- Upright plate that joins a robot arm's vertical guides to its horizontal ones. It also carries the lift drive.
- Datum: the arm's centreline and the lower horizontal rail. Positive is towards a second arm, and up.
- Back: four size 15 blocks at −41 and +48 mm, on rails 105 mm apart.
- Front: two size 20 blocks on the centreline, at −17 and +130 mm.
- Lift reducer, 90 mm body, passes through at −105, +185. Its mount bolts to the front.
- Locking pin, M16 × 1.5 barrel, at +43, +237.
- A drive belt's ends are held behind the plate at +28 and +65, 68 mm up. One end must shift about 9 mm.
- The second arm's plate has a 15 mm buffer, which meets this one's at +95, +145.
- Also bolted to the back: a cable chain's bracket at −20, +262, another chain's post at +62.7, +180, and the striker for the horizontal end stops at −81, +52.5.
- Also bolted to the front: the lift's two stop blocks at +27, −64 and +204, the locking pin's guide at +58, +214, and an arm that holds the telescope's belt at −56.5, −37.
- Two M12 switches at −107.6, 0 and −29.5, −63, a cable through a 9 mm hole at −150, +236, and a sheet cover held by four M4 screws in the edges.
- Fore-and-aft acceleration with the arm down: about 130 N m in the plate's plane.
- 400 a year.

Guides on both faces must lie parallel, so I make one flat plate of 6061, milled on both sides. The 130 N m reaches the back blocks as 130 / 0.089 / 2 = 730 N each, which is light. Thickness comes from the screws. At 16 mm, the heads of the block screws sink below the surface, 11.5 and 10.5 mm of metal stay under them, and the M6 threads for the drive's mount run full depth.

The outline follows what it carries. It ends at +80 mm, which leaves room for the buffer, and reaches out round a 94 mm bore for the reducer, with 6.5 mm left at the narrowest. Two dowels fix the drive's position.

The screws for one belt end pass through round holes, and those for the other through 14 × 5 mm slots, so the belt can be drawn tight before clamping. It is anodised black.

The model, in build123d:

```python
"""Main slide plate. Origin: on its back, on the arm's centreline, 15 mm below the middle of the lower horizontal rail; x points to the front, y towards the second arm, z up."""

import math
from typing import NamedTuple
from build123d import *

X, Y, Z = Vector(1, 0, 0), Vector(0, 1, 0), Vector(0, 0, 1)
PITCH = {3: 0.5, 4: 0.7, 5: 0.8, 6: 1, 8: 1.25, 10: 1.5, 12: 1.75}
CLEARANCE = {3: 3.4, 4: 4.5, 5: 5.5, 6: 6.6, 8: 9, 10: 11, 12: 13.5}
COUNTERBORE = {4: 8.2, 5: 9.5, 6: 11, 8: 15, 10: 18}


def at(point, z=Z, x=None):
    """A place from its origin and its z and x directions."""
    return Location(Plane(point, x_dir=x if x is not None else Y if abs(z.X) > 0.5 else X, z_dir=z))


def grid(xs, ys, zs):
    xs, ys, zs = (v if isinstance(v, (tuple, list)) else (v,) for v in (xs, ys, zs))
    return [(x, y, z) for x in xs for y in ys for z in zs]


def pair(half, middle=0):
    return middle - half, middle + half


class Screws(NamedTuple):
    """A pattern of screws: each seat lies under a head and points out of the work; grip is what they pass before their thread."""
    d: int
    length: int
    grip: float
    seats: list
    kind: str = "Cap"

    def on(self, *places):
        return self._replace(seats=[place * seat for place in places for seat in self.seats])

    def seen_from(self, place):
        return self.on(place.inverse())


def cap(d, length, grip, out, points):
    return Screws(d, length, grip, [at(p, out) for p in points])


def button(d, length, grip, out, points):
    return Screws(d, length, grip, [at(p, out) for p in points], "Button")


SKIN = 1.52
SHEET = 1.9
PRESS = 0.01


class Guide(NamedTuple):
    """Profile rail and block, ISO 12090-1."""
    size: int
    rail_high: float
    sink: float
    screw: int
    high: float
    wide: float
    long: float
    steel: float
    along: float
    across: float
    tapped: float
    kind: str
    kilonewtons: float
    grams: int

    def rail_screws(self, length, screw_long=16):
        count = (length - 20) // RAIL_PITCH + 1
        return cap(self.screw, screw_long, self.rail_high - self.sink, Z, grid([(k - (count - 1) / 2) * RAIL_PITCH for k in range(count)], 0, self.rail_high - self.sink))

    def block_screws(self, length, grip):
        return cap(self.screw, length, grip, Z, grid(pair(self.along / 2), pair(self.across / 2), self.high + grip))


RAIL_PITCH = 60
GUIDE_20 = Guide(20, 17.5, 8.5, 5, 30, 44, 77.5, 50.5, 36, 32, 6, "standard", 17.8, 300)
GUIDE_15 = Guide(15, 15, 5.3, 4, 28, 34, 61.4, 39.4, 26, 26, 5, "standard", 11.4, 180)


class Servo(NamedTuple):
    """Frame sizes of a servo motor and its planetary reducer. Origin: the reducer's output face, the shaft along +z."""
    frame: int
    body: int
    reducer_long: int
    motor_pilot: int
    motor_circle: int
    motor_shaft: int
    motor_screw: int
    pilot: int
    circle: int
    screw: int
    tapped: int
    shaft: int
    shoulder: int
    shaft_long: int
    key: int
    key_long: int
    hub_end: int
    end_thread: int

    def motor_screws(self):
        reach = pair(self.motor_circle / 2 * math.sqrt(0.5))
        return cap(self.motor_screw, 16, MOTOR_FLANGE, -Z, grid(reach, reach, -self.reducer_long - MOTOR_FLANGE))

    def face_screws(self):
        reach = pair(self.circle / 2 * math.sqrt(0.5))
        return cap(self.screw, 16, MOUNT_WALL, Z, grid(reach, reach, MOUNT_WALL))

    def hub_screw(self):
        return cap(3, 10, 3.75, Y, grid(self.motor_shaft / 2 + 3.2, 3, 11 - self.reducer_long))

    def end_screw(self):
        """In the shaft's centre hole; its washer clamps the pulley against the shoulder."""
        top = self.hub_end + END_WASHER
        return button(self.end_thread, 20, top - self.shaft_long, Z, grid(0, 0, top))

    def plugs(self, long):
        """Mouths of the power and the encoder plug."""
        return grid(self.frame / 2 + 12, 0, (-self.reducer_long - 30, -self.reducer_long - long + 15))


SERVO_80 = Servo(80, 90, 108, 70, 90, 19, 5, 68, 80, 6, 12, 22, 10, 46, 6, 28, 47, 8)
MOTOR_FLANGE = 8
MOUNT_WALL = 7
END_WASHER = 3
MAIN_MOTOR = 212
TOOTH_PITCH = 5
BELT_BACK = 1.7
PITCH_LINE = 0.57
KICK_TEETH = 24


def pitch_radius(teeth):
    return teeth * TOOTH_PITCH / (2 * math.pi)


IDLER_R = pitch_radius(KICK_TEETH)
CLAMP_LONG = 30
CLAMP_HOLES = 13.8


def clamp_screws(length, grip):
    """Origin: the belt's toothed side, its back toward +z."""
    return cap(4, length, grip, Z, grid(0, pair(CLAMP_HOLES), grip))


STOP_THICK = 12
BUFFER = 15
STOP_SCREWS = cap(4, 25, 19, Z, grid(0, pair(9), 19))
SENSOR_LONG, SENSOR_GAP = 45, 2  # M12 x 1 barrel, IEC 60947-5-2


class ChainSize(NamedTuple):
    name: str
    pitch: int
    high: int
    wide: int
    cheek: float
    holes: int

    def screws(self, length=6):
        """Through the floor of an end link."""
        return button(4, length, CHAIN_BAR, Z, grid(self.pitch / 2, pair(self.holes), CHAIN_BAR - self.high / 2))


SLIM_CHAIN = ChainSize("Slim", 40, 22, 40, 2, 7)
CHAIN_BAR = 2
KICK_X = (-60, 15)
KICK_HIGH = 135
KICK_RAIL_Z = (15, 120)
KICK_BLOCK_Y = (-41, 48)
CLOSEST = 190
STRIKER_Y, STRIKER_BAR = -81, 11.112  # on the slide's back, ahead of its guide blocks
KICK_OVERRUN = STRIKER_BAR / 2 - STRIKER_Y + BUFFER + STOP_THICK / 2
KICK_AXIS_X = -3
KICK_BELT_Z = (83, 52)


class Arm(NamedTuple):
    name: str
    side: int  # the runner arm is the main arm's mirror image
    y: float
    stroke: float  # of each stage
    servo: Servo
    motor_long: float
    belt_z: float
    bracket_z: float
    tube_deep: float
    tube_long: float


MAIN = Arm("Main", 1, -555, 425, SERVO_80, MAIN_MOTOR, KICK_BELT_Z[0], 307, 50.8, 790)
SLIDE_X, SLIDE_THICK, SLIDE_INNER = KICK_X[1] + GUIDE_15.high, 16, CLOSEST / 2 - BUFFER
COVER_Y = (-160, -48)
COVER_Z = (-35, 262)
COVER_KNEE = 135
COVER_SLANT = 17
KICK_BLOCKS = [at(p, X) for p in grid(-GUIDE_15.high, KICK_BLOCK_Y, KICK_RAIL_Z)]
KICK_BLOCK_SCREWS = GUIDE_15.block_screws(16, 11.5).on(*KICK_BLOCKS)
LIFT_BLOCKS = [at(p, -X, Z) for p in grid(SLIDE_THICK + GUIDE_20.high, 0, (-2, 145))]
LIFT_BLOCK_SCREWS = GUIDE_20.block_screws(16, 10.5).on(*LIFT_BLOCKS)
LIFT_MOUNT, LIFT_AXIS = 35, (-105, 200)
STAGE_WIDE, STAGE_DEEP, STAGE_LONG = 76, 44, 735
LIFT_MOUNT_FACE = SLIDE_THICK + LIFT_MOUNT
LIFT_MOUNT_SCREWS = cap(6, 40, LIFT_MOUNT - 7, X, [(LIFT_MOUNT_FACE - 7, y, z) for y, z in ((-54, 240), (-54, 160), (-112, 100), (-54, 68))])
LIFT_MOUNT_DOWELS = [(SLIDE_THICK - 10, -53, 224), (SLIDE_THICK - 10, -95, 68)]
LUG_GAP, LUG_SLOT, LUG_HEAD_SLOT = 7, (14, 5), (17.5, 8.5)  # the kick belt's take-up
LUG_Y, LUG_BACK = pair((CLAMP_LONG + LUG_GAP) / 2, 46.5), KICK_AXIS_X + IDLER_R - PITCH_LINE + BELT_BACK - SLIDE_X
LUG_SCREWS = clamp_screws(45, 39.5)
STRIKER_AT = at((0, STRIKER_Y, KICK_HIGH / 2), -X, Z)
STRIKER_SCREWS = cap(5, 20, STRIKER_BAR, Z, grid(pair(30), 0, STRIKER_BAR))
ARM_FLAG = (38, -29.5)
ARM_FLAG_D = 12.7
SLIDE_SENSORS = [at((0, -KICK_OVERRUN, KICK_RAIL_Z[0]), X), at((ARM_FLAG[0] - ARM_FLAG_D / 2 - SENSOR_GAP, ARM_FLAG[1], -48), -X)]  # kick home, over the steel stop block; arm up
LEAD_HOLE = (-150, 251)
SLIDE_BUFFER = at((SLIDE_THICK / 2, SLIDE_INNER, 160), Y)
LOCK_AT = at((0, 43, 252), X)
LOCK_GUIDE_SCREWS = cap(5, 25, 17, X, grid(SLIDE_THICK + 17, 58, (220, 238)))
COVER_SCREWS = [button(4, 8, SKIN, -Y, grid(SLIDE_THICK / 2, COVER_Y[0], 168)), button(4, 8, SKIN, Z, grid(SLIDE_THICK / 2, (-140, -65), COVER_Z[1])),
                button(4, 8, SKIN, -Y, grid(SLIDE_THICK / 2, 0, -163)).on(Pos(0, COVER_Y[0], COVER_KNEE) * Rot(COVER_SLANT, 0, 0))]
BELT_ARM_AT = Pos(SLIDE_THICK, 0, -22)
BELT_ARM_Y = (-66, -47)
BELT_ARM_SCREWS = cap(6, 25, 9, -X, grid(-9, sum(BELT_ARM_Y) / 2, pair(6.5)))
BRACKET_Y = (-45, 5)


def slide_stops(arm):
    """Up and down."""
    return [at((SLIDE_THICK, 27, STAGE_AT.position.Z + z), X, way) for z, way in ((BUFFER + STOP_THICK / 2, -Z), (STAGE_LONG - BUFFER - arm.stroke - STOP_THICK / 2, Z))]


def kick_clamps(arm):
    return [at((LUG_BACK - BELT_BACK, y, arm.belt_z), X) for y in LUG_Y]


def bracket_screws(arm):
    return cap(5, 12, SHEET, -X, grid(-SHEET, pair(10, sum(BRACKET_Y) / 2), arm.bracket_z - 30 * arm.side))


STAGE_AT = Pos(SLIDE_THICK + GUIDE_20.high + STAGE_WIDE / 2, 0, -70)
TIP_X = 13
TUBE_AT = Pos(TIP_X, STAGE_DEEP / 2 + GUIDE_15.high, 615)
TUBE_WIDE = 50.8
HOSE_Y = 12.7
LIFT_CHAIN_SPAN, LIFT_CHAIN_FOOT = 140, 195
POST_LONG = LIFT_CHAIN_SPAN - SLIM_CHAIN.high - (STAGE_AT.position.X + TIP_X - TUBE_WIDE / 2)
POST_AT = at((0, TUBE_AT.position.Y + HOSE_Y, LIFT_CHAIN_FOOT), -X, Z)  # on the slide
POST_SCREWS = cap(4, 60, POST_LONG + CHAIN_BAR, Z, grid(0, pair(SLIM_CHAIN.holes), POST_LONG + CHAIN_BAR))


def outline(points):
    """A sketch through corners (x, y) or rounded corners (x, y, radius)."""
    if sum(a[0] * b[1] - a[1] * b[0] for a, b in zip(points, [*points[1:], points[0]])) < 0:
        points = points[::-1]
    with BuildSketch(mode=Mode.PRIVATE) as sketch:
        Polygon(*[p[:2] for p in points], align=None)
        for x, y, radius in (p for p in points if len(p) == 3):
            fillet(sketch.vertices().sort_by_distance((x, y, 0))[0], radius)
    return sketch.sketch


def along_x(sketch, span, mode=Mode.ADD):
    """Extrudes a sketch drawn in y and z."""
    extrude(Plane.YZ.offset(span[0]) * sketch, span[1] - span[0], dir=X, mode=mode)


def boss(d, span, *places, mode=Mode.ADD):
    """Cylinders along each place's z."""
    with Locations(*[place * Pos(0, 0, sum(span) / 2) for place in places or [Pos()]]):
        Cylinder(d / 2, abs(span[1] - span[0]), mode=mode)


def bore(d, span, *places):
    boss(d, span, *places, mode=Mode.SUBTRACT)


def slot(long, wide, span, *places):
    with BuildSketch(mode=Mode.PRIVATE) as sketch:
        SlotOverall(long, wide)
    extrude([place * Pos(0, 0, span[0]) * sketch.face() for place in places], span[1] - span[0], mode=Mode.SUBTRACT)


def clear(*patterns, sunk=0):
    """Clearance holes, counterbored if the heads are sunk."""
    for screws in patterns:
        bore(CLEARANCE[screws.d], (-screws.grip, 0), *screws.seats)
        if sunk:
            bore(COUNTERBORE[screws.d], (0, sunk), *screws.seats)


def tap(*patterns, through=0):
    """Tapped holes: through a wall so thick, or blind with the tap drill running on."""
    for screws in patterns:
        pitch, end = PITCH[screws.d], screws.grip + through if through else screws.length + 1.5
        bore(screws.d, (-end, -screws.grip), *screws.seats)
        if not through:
            bore(round(screws.d - pitch + 0.01, 1), (-end - 3 * pitch, -end), *screws.seats)


def stud(d, length, *seats):
    return Screws(d, length, 0, list(seats))


def handed(arm):
    if arm.side < 0:
        mirror(about=Plane.XZ, mode=Mode.REPLACE)


def slant_y(z):
    """The outside of the slide cover's slanted front."""
    return COVER_Y[0] + (COVER_KNEE - z) * math.tan(math.radians(COVER_SLANT))


arm = MAIN

front, top, through = COVER_Y[0] + SKIN, COVER_Z[1] - SKIN, (0, SLIDE_THICK)
slant = math.radians(COVER_SLANT)
crown = [(12, 272, 8), (12, 312, 5), (-38, 312, 5), (-38, top, 8)] if arm is MAIN else [(0, 272, 8), (-20, top, 8)]
with BuildPart() as plate:
    along_x(outline([(slant_y(-60) + SKIN / math.cos(slant), -60, 5), (45, -60, 5), (SLIDE_INNER, -15, 5), (SLIDE_INNER, 225, 5), (50, 272, 5), *crown, (front, top, 5),
                     (front, COVER_KNEE + SKIN * math.tan(slant / 2), 20)]), through)
    bore(arm.servo.body + 4, through, at((0, *LIFT_AXIS), X))
    bore(9, through, at((0, *LEAD_HOLE), X))
    fixed, drawn = (LUG_SCREWS.on(place) for place in kick_clamps(arm))
    clear(KICK_BLOCK_SCREWS, LIFT_BLOCK_SCREWS, BELT_ARM_SCREWS.on(BELT_ARM_AT), fixed, sunk=8)
    slot(*LUG_SLOT, (-drawn.grip, 0), *drawn.seats)  # the second lug slides to tighten the belt
    slot(*LUG_HEAD_SLOT, (0, 8), *drawn.seats)
    tap(LIFT_MOUNT_SCREWS, STRIKER_SCREWS.on(STRIKER_AT), POST_SCREWS.on(POST_AT), bracket_screws(arm), through=SLIDE_THICK)
    tap(STOP_SCREWS.on(*slide_stops(arm)), *COVER_SCREWS, stud(4, 10, SLIDE_BUFFER))
    bore(12, (0, SENSOR_LONG), *SLIDE_SENSORS)
    bore(8 - PRESS, through, *[at((0, y, z), X) for _, y, z in LIFT_MOUNT_DOWELS])
    if arm is MAIN:
        bore(16, through, LOCK_AT)
        tap(LOCK_GUIDE_SCREWS, through=SLIDE_THICK)
    handed(arm)

result = plate.part
```
